Lower body of a serving-figure robot, seen close up: smooth, painted, no side joints. 150 a year, modest tooling.

Datum: floor under the base's middle; x forward, z up.
- Hangs on a plate at z 886 by M6 screws at x −50 and −2, y ±67. Lowered over a column whose top is 56 x 102 mm, centred at x −30.
- Hem: six 12 mm pins at (±218, 0) and (±70, ±260), on a base plate 478 x 566 mm, top at z 26.
- Castors swivel at (±180, ±145) and sweep a 38 mm radius at the hem's height.
- Rear: a printer 203 wide and 197 high, standing at z 314, comes out; a door frame on eight M4 rivet nuts; a 22 mm button at z 208.
- Front: recess for a light strip, about z 175 to 199; two 22 mm sensors 36 apart at z 232, held by two M3 screws 74 apart.
- Damp air; knocks of 200 N low down.
- Plan within 700 x 700 mm.

A seamless hollow body this size, at 150 a year, points to rotational moulding. Polyamide is stiff and takes paint. The wall is 4 mm. The body is moulded closed, and its openings are routed afterwards.

Polyamide grows up to 0.8 % in damp air, 6.8 mm over the 855 mm height. So the skirt is fixed only at its waist, and the hem ends 9 mm above the base plate. Radial slots of 18 x 12.5 mm let it slide on the pins. The hem turns inward as a flange, which stiffens it, and is cut back to 42 mm round each castor.

The light's groove runs round the front and ends 80 mm ahead of the middle. Its end walls face forward, clear of the front half of the mould as it draws off. Its upper and lower walls are some 50 mm long along the draw in front and up to 100 mm at the sides; if they lay level, the polyamide would shrink on to the mould between them. So each has 2° of draft along the draw, and the groove opens from 35 mm high at its ends to 46 mm at its mouth in front. The walls turn about x 145, where the groove is 40 mm high: with 40 mm already at its ends, its rounded lip would run into the sensors' holes. The doorway is 238 x 262 mm, 17.5 mm wider than the printer on each side. The top opening, 76 x 112 mm, passes the column.

CAD program (build123d, mm):

```python
"""Skirt."""

import math
from bisect import bisect
from functools import cache
from itertools import accumulate, product as pairs
from build123d import *

SHELL_WALL = 4
PLATE_TOP, WAIST_Z = 26, 890
HEM_GAP, WAIST_GAP = 9, 3
HEM_Z, TORSO_Z = PLATE_TOP + HEM_GAP, WAIST_Z + WAIST_GAP
SKIRT_ROWS = [
    (HEM_Z, -236, 236, 280, 3.1, 3.1), (37, -241, 241, 285, 3.1, 3.1), (43, -245, 245, 289, 3.1, 3.1),
    (56, -247, 248, 291, 3.1, 3.1), (100, -244, 245, 286, 3.1, 3.1), (165, -237, 236, 276, 3.1, 3.1),
    (250, -227, 219, 259, 3.1, 3.0), (420, -206, 186, 222, 3.0, 2.8), (620, -178, 140, 176, 2.8, 2.6),
    (765, -150, 98, 140, 2.6, 2.5), (845, -130, 73, 117, 2.5, 2.4), (880, -118, 63, 108, 2.5, 2.4),
    (887, -113, 60, 105, 2.5, 2.4), (WAIST_Z, -107, 54, 99, 2.5, 2.4)]
GROOVE_Z0, GROOVE_Z1, GROOVE_END, GROOVE_R, GROOVE_LIP = 167, 207, 80, 7, 9
GROOVE_FRONT, GROOVE_HALF = 185, 235  # the groove's back wall
GROOVE_DRAFT, GROOVE_TURN_X = 2, 145  # its upper and lower walls open forward, along the mould's draw; they turn about this x
TORSO_MID = -26  # where the torso is widest
TORSO_ROWS = [
    (TORSO_Z, -107, 55, 101, 2.5, 2.4), (896, -111, 60, 105, 2.5, 2.4), (904, -114, 63, 109, 2.5, 2.4),
    (930, -113, 64, 110, 2.5, 2.4), (958, -111, 63, 109, 2.5, 2.4), (968, -108, 63, 106, 2.6, 2.4),
    (976, -104, 66, 104, 2.7, 2.4), (1000, -102, 84, 110, 3.3, 2.4), (1035, -102, 108, 125, 4.6, 2.4),
    (1070, -101, 125, 139, 5, 2.4), (1105, -101, 131, 147, 5, 2.4), (1150, -101, 116, 151, 5, 2.4),
    (1192, -101, 82, 152, 5, 2.5), (1220, -100, 55, 151, 4.4, 2.7), (1236, -94, 41, 146, 3.4, 2.8),
    (1246, -89, 36, 125, 2.7, 2.6), (1253, -85, 33, 88, 2.3, 2.3), (1257, -81, 30, 66, 2.1, 2.1),
    (1261, -76, 24, 56, 2, 2), (1264, -70, 17, 49, 2, 2), (1265, -65, 12, 45, 2, 2)]
HEAD_ROWS = [
    (-156, 1458, 1472, 7, 2, 2, .5), (-154, 1438, 1495, 26, 2, 2, .5), (-148, 1414, 1521, 46, 2.1, 2.1, .5),
    (-138, 1393, 1541, 64, 2.2, 2.1, .49), (-120, 1367, 1559, 84, 2.3, 2.2, .48), (-98, 1345, 1573, 99, 2.4, 2.3, .47),
    (-70, 1330, 1583, 109, 2.5, 2.3, .46), (-38, 1325, 1588, 113, 2.6, 2.4, .45), (0, 1325, 1587, 115, 2.7, 2.4, .44),
    (26, 1329, 1582, 115, 2.8, 2.5, .43), (46, 1336, 1571, 109, 2.8, 2.5, .43), (66, 1347, 1547, 92, 2.7, 2.4, .43),
    (82, 1363, 1515, 69, 2.4, 2.2, .45), (94, 1386, 1474, 41, 2.1, 2.1, .48), (99, 1410, 1443, 16, 2, 2, .5),
    (100, 1420, 1432, 6, 2, 2, .5)]
EYE_Y = 55
EYE_Z = 1487
HEAD_LOCK_Z = 1531
DOOR_AT, DOOR_LEAN, DOOR_T, DOOR_GAP = (-203, 0, 443), 7.5, 8, 1.5
DOOR = (256, 282, 24)
DOORWAY = (238, 262, 20)
DOOR_LOCK_V = 109
SURROUND_SCREWS = [(0, 152), (0, -152), (138, 0), (-138, 0), *pairs((-128, 128), (-141, 141))]
SONAR_Z, SONAR_Y, SONAR_D, SONAR_SCREW_Y = 232, 18, 22, 37
POWER_Z = 208
STOP_Z = 946
BUTTON_HOLE = 22.5
PAINT_T = .15  # filler and paint under the door's hinge and lock
HEM_OPENING = (230, 274)
HEM_LUG = 17
HEM_SLOT = (18, 12.5)
HEM_PINS = [(-218, 0), (218, 0), *pairs((-70, 70), (-260, 260))]
CASTOR_X = 180
CASTOR_Y = 145
HEM_RELIEF = 42  # the radius about each castor's swivel that the hem's flange leaves free; its wheel sweeps 38 there
COLUMN_X = -30
WAIST_HOLE = (76, 112, 12)
WAIST_SCREWS = list(pairs((TORSO_MID - 24, TORSO_MID + 24), (-67, 67)))
LOOM_HOLE_AT = (12, 930)


def blend(rows):
    """A smooth curve through rows of numbers that never overshoots them, and how far along it each row lies."""
    steps = [max(math.dist(a[:2], b[:2]), math.dist(a[2:4], b[2:4]), abs(b[5] - a[5])) for a, b in zip(rows, rows[1:])]
    rates = [[(v - u) / h for u, v in zip(a, b)] for a, b, h in zip(rows, rows[1:], steps)]
    slopes = [rates[0]]
    for a, b, g, h in zip(rates, rates[1:], steps, steps[1:]):
        slopes.append([3 * (g + h) / ((2 * h + g) / p + (h + 2 * g) / q) if p * q > 0 else 0 for p, q in zip(a, b)])
    slopes.append(rates[-1])
    marks = [0, *accumulate(steps)]

    def row_at(s):
        k = min(max(bisect(marks, s) - 1, 0), len(steps) - 1)
        t, h = (s - marks[k]) / steps[k], steps[k]
        return [(1 + 2 * t) * (1 - t) ** 2 * a + t * (1 - t) ** 2 * h * p + t * t * (3 - 2 * t) * b + t * t * (t - 1) * h * q
                for a, b, p, q in zip(rows[k], rows[k + 1], slopes[k], slopes[k + 1])]
    return row_at, marks


def oval(turn, fullness):
    """The point of a unit superellipse at that turn."""
    c, s = math.cos(turn), math.sin(turn)
    r = (abs(c) ** fullness + abs(s) ** fullness) ** (-1 / fullness)
    return r * c, r * s


def skin_point(row, turn):
    ax, az, bx, bz, y, half, full_a, full_b, mid = row
    u, v = oval(turn, full_b if math.cos(turn) > 0 else full_a)
    share = mid + u * (1 - mid if u > 0 else mid)
    return Vector(ax + (bx - ax) * share, y + half * v, az + (bz - az) * share)


def lofted(rows, inset=0, pitch=45, seam=45, around=40):
    """A smooth solid through rows (ax, az, bx, bz, y, half width, fullness at a and at b, widest line), inset along its normals."""
    row_at, marks = blend(rows)
    stations = [marks[-1]]
    for a, b in zip(marks, marks[1:]):
        count = math.ceil((b - a) / pitch)
        stations[-1:-1] = [a + (b - a) * k / count for k in range(count)]
    sections = []
    for s in stations:
        row, before, after = row_at(s), row_at(s - 1), row_at(s + 1)
        centre, points = (skin_point(row, 0) + skin_point(row, math.pi)) / 2, []
        for k in range(around):
            turn = math.radians(seam + 360 * k / around)
            point = skin_point(row, turn)
            normal = (skin_point(after, turn) - skin_point(before, turn)).cross(skin_point(row, turn + .01) - skin_point(row, turn - .01)).normalized()
            points.append(point - normal * math.copysign(1, normal.dot(point - centre)) * inset)
        if s in (0, marks[-1]):  # the two end faces are flat
            way = Vector(row[3] - row[1], 0, row[0] - row[2]).normalized()
            level = sum(p.dot(way) for p in points) / around
            points = [p + way * (level - p.dot(way)) for p in points]
        ways = [(8 * (points[(k + 1) % around] - points[k - 1]) - points[(k + 2) % around] + points[k - 2]) / 12 for k in range(around)]
        quarter, knuckle = around // 4, 3 * (s == 0)  # slight knuckles in the first section keep the four quarters in step
        sections.append(Wire([Edge.make_spline([*points, points[0]][k:k + quarter + 1], [ways[k].rotate(Axis((0, 0, 0), ways[0].cross(ways[quarter])), knuckle), ways[(k + quarter) % around]],
                                               parameters=list(range(quarter + 1)), scale=False) for k in range(0, around, quarter)]))
    return Solid.make_loft(sections)


@cache
def skirt_skin(inset=0):
    return lofted([(back, z, front, z, 0, *rest, .5) for z, back, front, *rest in SKIRT_ROWS], inset, pitch=70, seam=45)


@cache
def torso_skin(inset=0):
    return lofted([(back, z, front, z, 0, *rest, (TORSO_MID - back) / (front - back)) for z, back, front, *rest in TORSO_ROWS], inset, pitch=16, around=48)


@cache
def head_skin(inset=0):
    return lofted([(x, low, x, high, 0, *rest) for x, low, high, *rest in HEAD_ROWS], inset, pitch=20, around=32)


def on_skin(skin, start, way, across=(0, 1, 0)):
    """The plane that touches a skin where a ray from outside meets it; its z points out."""
    point, normal = min(skin.find_intersection_points(Axis(start, way)), key=lambda hit: (hit[0] - Vector(start)).length)
    return Plane(point, x_dir=Vector(across) - normal * normal.dot(Vector(across)), z_dir=normal)


def cushion(half_x, half_y):
    """The plan of the base: four crowned sides and round corners."""
    with BuildSketch() as plan:
        for k, (x, y, r) in enumerate(((half_x - 1000, 0, 1000), (1000 - half_x, 0, 1000), (0, half_y - 700, 700), (0, 700 - half_y, 700))):
            with Locations(Location((x, y), 45)):
                Circle(r, mode=Mode.INTERSECT if k else Mode.ADD)
        fillet(plan.vertices(), half_y - 135)
    return plan.sketch


def rounded(width, height, corner):
    with BuildSketch() as outline:
        RectangleRounded(width, height, corner)
    return outline.sketch


def bore(plane, d, depth, above=0):
    """A round cutter that goes down into a plane."""
    return Solid.make_cylinder(d / 2, depth + above, plane.offset(-depth))


def both(value):
    return -value, value


DOOR_PLANE = Plane(DOOR_AT, x_dir=(0, -1, 0), z_dir=Vector(-1, 0, 0).rotate(Axis.Y, DOOR_LEAN))
RIVET_NUT_HOLE = {4: 6, 5: 7, 6: 9}


def door_spot(u, v, inset=-DOOR_T):
    return on_skin(skirt_skin(inset), DOOR_PLANE.from_local_coords((u, v, 40)), -DOOR_PLANE.z_dir, (0, -1, 0))


@cache
def spots():
    """Planes on the curved skins, where fittings sit."""
    sonar = on_skin(skirt_skin(), (300, 0, SONAR_Z), (-1, 0, 0))
    return {
        "surround": [door_spot(u, v) for u, v in SURROUND_SCREWS],
        "door lock": door_spot(0, DOOR_LOCK_V).offset(PAINT_T),
        "hinge": door_spot(0, -(DOOR[1] + DOOR_GAP) / 2).offset(PAINT_T),
        "sonar": sonar,
        "power": on_skin(skirt_skin(), (-300, 0, POWER_Z), (1, 0, 0)),
        "stop": on_skin(torso_skin(), (-300, 0, STOP_Z), (1, 0, 0)),
        "loom": on_skin(torso_skin(), (300, *LOOM_HOLE_AT), (-1, 0, 0)),
        "head lock": on_skin(head_skin(), (-300, 0, HEAD_LOCK_Z), (1, 0, 0), (0, -1, 0)),
        "eyes": [on_skin(head_skin(), (300, y, EYE_Z), (-1, 0, 0)) for y in both(EYE_Y)],
    }


def beside(plane, u, v=0):
    return plane.shift_origin(plane.from_local_coords((u, v, 0)))


STRIP_LEAD = Plane((GROOVE_FRONT - 2, 70, 190), z_dir=(1, 0, 0))


def groove(grow):
    with BuildPart() as cutter:
        with BuildSketch(Plane.XY.offset(GROOVE_Z0 - grow - 10)):  # 10 spare above and below, for the sloping walls to trim
            with Locations((GROOVE_END - grow, 0)):
                Rectangle(250, 700, align=(Align.MIN, Align.CENTER))
            add(cushion(GROOVE_FRONT - grow, GROOVE_HALF - grow), mode=Mode.SUBTRACT)
        extrude(amount=GROOVE_Z1 - GROOVE_Z0 + 2 * (grow + 10))
        for z, way in ((GROOVE_Z0, -1), (GROOVE_Z1, 1)):
            wall = Plane((GROOVE_TURN_X, 0, z), z_dir=Vector(0, 0, way).rotate(Axis.Y, -way * GROOVE_DRAFT))
            split(bisect_by=wall.offset(grow), keep=Keep.BOTTOM)
        fillet([e for e in cutter.edges() if e.center().X < 300 and abs(e.center().Y) < 340], GROOVE_R + grow)
    return cutter.part


@cache
def skirt_body(inset=0):
    """The closed moulding, or with an inset the room in it."""
    with BuildPart() as body:
        add(skirt_skin(inset))
        if inset:
            split(bisect_by=Plane.XY.offset(HEM_Z + inset))
            split(bisect_by=Plane.XY.offset(WAIST_Z - inset), keep=Keep.BOTTOM)
        add(groove(inset), mode=Mode.SUBTRACT)
        fillet(body.edges(Select.NEW), GROOVE_LIP - inset)
    return body.part


def radial(points):
    return [Location((x, y), math.degrees(math.atan2(y, x))) for x, y in points]


HEM_LUGS = radial(HEM_PINS)
CASTORS = list(pairs(both(CASTOR_X), both(CASTOR_Y)))


def hem_opening():
    with BuildSketch() as opening:
        add(cushion(*HEM_OPENING))
        with Locations(CASTORS):
            Circle(HEM_RELIEF)
        with Locations(HEM_LUGS):
            Circle(HEM_LUG, mode=Mode.SUBTRACT)
        fillet([v for v in opening.vertices() if any(abs(math.dist((v.X, v.Y), s) - HEM_LUG) < .01 for s in HEM_PINS)], 12)
    return opening.sketch


def hem_slots():
    """They centre the hem on its pins, and let it grow down and outward."""
    with BuildSketch() as slots, Locations(HEM_LUGS):
        SlotOverall(*HEM_SLOT)
    return slots.sketch


def skirt_holes():
    """Plane, diameter and depth of each drilled hole."""
    spot = spots()
    return [*((Plane((x, y, WAIST_Z)), 7, 8) for x, y in WAIST_SCREWS),
            *((p.offset(-DOOR_T), RIVET_NUT_HOLE[4], 8) for p in spot["surround"]),
            *((beside(spot["sonar"], y), SONAR_D + .5, 12) for y in both(SONAR_Y)),
            *((beside(spot["sonar"], y), 3.4, 8) for y in both(SONAR_SCREW_Y)),
            (spot["power"], BUTTON_HOLE, 13), (STRIP_LEAD, 6, 8)]


with BuildPart() as skirt:
    add(skirt_body())
    add(skirt_body(SHELL_WALL), mode=Mode.SUBTRACT)
    for cut in (hem_opening(), hem_slots()):
        extrude(cut.moved(Pos(Z=HEM_Z - 2)), amount=SHELL_WALL + 4, dir=(0, 0, 1), mode=Mode.SUBTRACT)
    extrude(rounded(*WAIST_HOLE).moved(Pos(COLUMN_X, 0, WAIST_Z - 8)), amount=10, mode=Mode.SUBTRACT)
    with BuildSketch(Plane((-260, 0, DOOR_AT[2]), x_dir=(0, 1, 0), z_dir=(1, 0, 0))):
        RectangleRounded(*DOORWAY)
    extrude(amount=130, mode=Mode.SUBTRACT)
    add([bore(*hole, above=2) for hole in skirt_holes()], mode=Mode.SUBTRACT)

result = skirt.part
```
